We need a worm for a slow drive that must not run back when the power is off. It turns a bought bronze wheel: module 1.5, 30 teeth, throated for a single-start worm of 24 mm pitch diameter, 12 mm wide.

Measure along the worm from the mesh. Two 6001 bearings (bore 12, width 8, inner ring 17.1 mm across) sit at −28 to −20 and 19.8 to 27.8. A coupling hub with a 12 mm bore and one M4 set screw covers −46.5 to −37.5; the sliding disc beyond it must not be touched. The wheel is already in place when the worm goes in, through a 28 mm bearing bore.

Speed is up to 22 rpm in grease. The wheel's torque is 2.6 N m in normal use and 4.5 N m at worst. 300 a year.

One start on 24 mm gives a lead angle of atan(1.5/24) = 3.6°, low enough for greased steel on bronze to lock. The thread slides all its life, so I choose 42CrMo4, turned and hardened, and let the bronze wheel be the softer partner.

The thread is 22 mm long and 27 mm across. That passes the 28 mm bore, so the worm can be screwed in past the wheel. Thrust at worst is 4.5/0.0225 = 200 N. It goes into the bearings through 16 mm necks, which bear on the inner rings without touching the outer ones. A 1 mm fillet eases each step from thread to neck.

Journals are 12.01 mm for a light press. Outside its bearing the tail drops to 11.95 mm for the coupling. It ends at −46, half a millimetre short of the disc, and has a 12 mm long flat for the set screw.

The model, in CadQuery:

```python
"""Worm."""

import math
import cadquery as cq

LEAD_IN = 0.4
PLAY = 0.05
BEARING_6001 = (12, 28, 8, 17.1)
BEARING_GRIP = 0.01
WORM_MODULE = 1.5
WORM_PD = 24
WORM_L = 22
WORM_BACKLASH = 0.15
WORM_LEAD = math.pi * WORM_MODULE
WORM_SEATS, WORM_TAIL, WORM_NECK_D, WORM_FILLET, FLAT_R, FLAT_L = (-28, 19.8), -46, 16, 1, 4, 12  # along the worm, from the mesh


def tan(degrees):
    return math.tan(math.radians(degrees))


def stepped(start, *lands, inside=False, square=None):
    """(diameter, z) along a shaft or a through bore, from lands (diameter, end z), with lead-ins at its ends and shoulders, but for the one at z = square."""
    out, away = [], 1 if inside else -1
    for k, (d, end) in enumerate(lands):
        for z, way, beside in ((start, 1, k - 1), (end, -1, k + 1)):
            proud = not 0 <= beside < len(lands) or away * (lands[beside][0] - d) > 4 * LEAD_IN
            out += [(d + 2 * away * LEAD_IN, z), (d, z + way * LEAD_IN)][::way] if proud and z != square else [(d, z)]
        start = end
    return out


def half_section(outer):
    points = outer + [(0, outer[-1][1]), (0, outer[0][1])]
    return cq.Workplane("XZ").polyline([(d / 2, z) for d, z in points]).close()


WORM_JOURNAL = BEARING_6001[0] + BEARING_GRIP
WORM_OUTER = stepped(WORM_TAIL, (BEARING_6001[0] - PLAY, WORM_SEATS[0] - 0.5), (WORM_JOURNAL, WORM_SEATS[0] + BEARING_6001[2]), (WORM_NECK_D, -WORM_L / 2),
                     (WORM_PD + 2 * WORM_MODULE, WORM_L / 2), (WORM_NECK_D, WORM_SEATS[1]), (WORM_JOURNAL, WORM_SEATS[1] + BEARING_6001[2]))
WORM_ROOT_D = WORM_PD - 2.5 * WORM_MODULE
WORM_ROOT_W = WORM_LEAD / 2 + WORM_BACKLASH - 2.5 * WORM_MODULE * tan(20)

depth = 2.5 * WORM_MODULE
section = [(WORM_ROOT_D / 2 + r, side * (WORM_ROOT_W / 2 + r * tan(20))) for r, side in ((0, -1), (depth, -1), (depth, 1), (0, 1))]
helix = cq.Wire.makeHelix(WORM_LEAD, WORM_LEAD, WORM_PD / 2)
groove = cq.Workplane("XZ").polyline(section).close().sweep(helix, isFrenet=True)

part = (
    half_section(WORM_OUTER)
    .revolve(360, (0, 0, 0), (0, 1, 0))
    .edges("%CIRCLE")
    .filter(lambda e: abs(e.radius() - WORM_NECK_D / 2) < 1e-3 and abs(abs(e.Center().z) - WORM_L / 2) < 1e-3)
    .fillet(WORM_FILLET)
    .rotate((0, 0, 0), (0, 0, 1), 100)
)
for turn in range(-3, 4):
    part = part.cut(groove.translate((0, 0, (turn - 0.5) * WORM_LEAD)))
flat = cq.Workplane("XY", origin=(FLAT_R + 5, 0, WORM_TAIL)).box(10, 20, FLAT_L, centered=(True, True, False))

result = part.cut(flat)
```
